- Leads the exhaust of a vacuum pump, with water and ethanol vapour, to a condenser that stands outside the machine. 2,000 a year.
- Datum: the root of the pump's barb, which points left.
- Both barbs: 8.3 mm shank, 9 mm crest. The pump's is 20 mm long. The condenser's is 27 mm, its first 8 mm taken up by a 12 mm collar.
- Condenser barb: root 94 mm left, 262 forward and 77 lower. It points rearward and rises 15°.
- Machine's side wall: 28 mm left of the datum, with a 28 mm hole round the barb's axis.
- Bench space ends 248 mm left of the datum.
- Close to room pressure inside. Condensate forms on the way and must not collect in the line.
- Users pull it off the pump by hand, in gloves, whenever they empty the condenser, and should see whether liquid stands in it.

Liquid that collects in a sag would block the exhaust, so the route never rises. It leaves the pump level, then drops 75 mm to the condenser.

- The hose is a plain length of extruded silicone, about 430 mm. It is clear, so standing liquid shows, and soft enough to come off a barb by hand.
- The 8 mm bore stretches over the 9 mm crests by 12.5%, which holds it without clips at room pressure.
- The wall is 2 mm, 12 mm outside. There is no vacuum on this side of the pump to flatten it.
- The route swings out to the left before it turns forward and back in to the condenser. That allows bends of 52, 45 and 150 mm radius. The tightest is 3.75 times the outside diameter, to keep the soft tube from kinking.
- It passes the 28 mm hole in the side wall with 8 mm all round.
- About 18 mm of hose sits on each barb.

The model, in FreeCAD:

```python
"""Exhaust hose, placed as in the machine: x points right, y rearward and z up from the bench.

The brief's datum, the root of the pump's barb, lies at (-137, 212, 214).
"""

import math

import FreeCAD as App
import Part
from FreeCAD import Vector

feet = [(x, y) for y in (-110, 185, 325) for x in (-125, 125)]
hose_d = 12
hose_bore = 8
exhaust_x = -137
exhaust_y = 212
exhaust_z = 214
trap_x = -231
trap_y = feet[0][1]
trap_z = 143.5
trap_side = 84
head_t = 15
inlet_h = 8.3
elbow_rise = 15
elbow_at = Vector(trap_x, trap_y + trap_side / 2, trap_z - head_t + inlet_h)
elbow_barb = App.Placement(elbow_at + Vector(0, 18, 0), App.Rotation(Vector(1, 0, 0), elbow_rise - 90))
exhaust_way = [
    Vector(exhaust_x - 2, exhaust_y, exhaust_z),
    Vector(-276, exhaust_y, exhaust_z),
    Vector(-324, 143, 203),
    elbow_barb.multVec(Vector(0, 0, 95)),
    elbow_barb.multVec(Vector(0, 0, 9)),
]
exhaust_bend = [52, 45, 150]


def rounded_path(way, radius):
    """Polyline through way, with an arc of the given radius at each inner point."""
    edges = []
    start = way[0]
    for before, corner, after, r in zip(way, way[1:], way[2:], radius):
        u = (corner - before).normalize()
        v = (after - corner).normalize()
        half = u.getAngle(v) / 2
        setback = r * math.tan(half)
        arc_start = corner - u * setback
        arc_end = corner + v * setback
        arc_mid = corner + (v - u).normalize() * (r / math.cos(half) - r)
        edges.append(Part.makeLine(start, arc_start))
        edges.append(Part.Arc(arc_start, arc_mid, arc_end).toShape())
        start = arc_end
    edges.append(Part.makeLine(start, way[-1]))
    return Part.Wire(edges)


def rod(path, d, at, direction):
    """Solid round rod of diameter d along path."""
    profile = Part.Wire([Part.makeCircle(d / 2, at, direction)])
    return path.makePipeShell([profile], True, False)


way = exhaust_way
line = rounded_path(way, exhaust_bend)
direction = way[1] - way[0]

result = rod(line, hose_d, way[0], direction).cut(rod(line, hose_bore, way[0], direction))
Part.show(result)
```
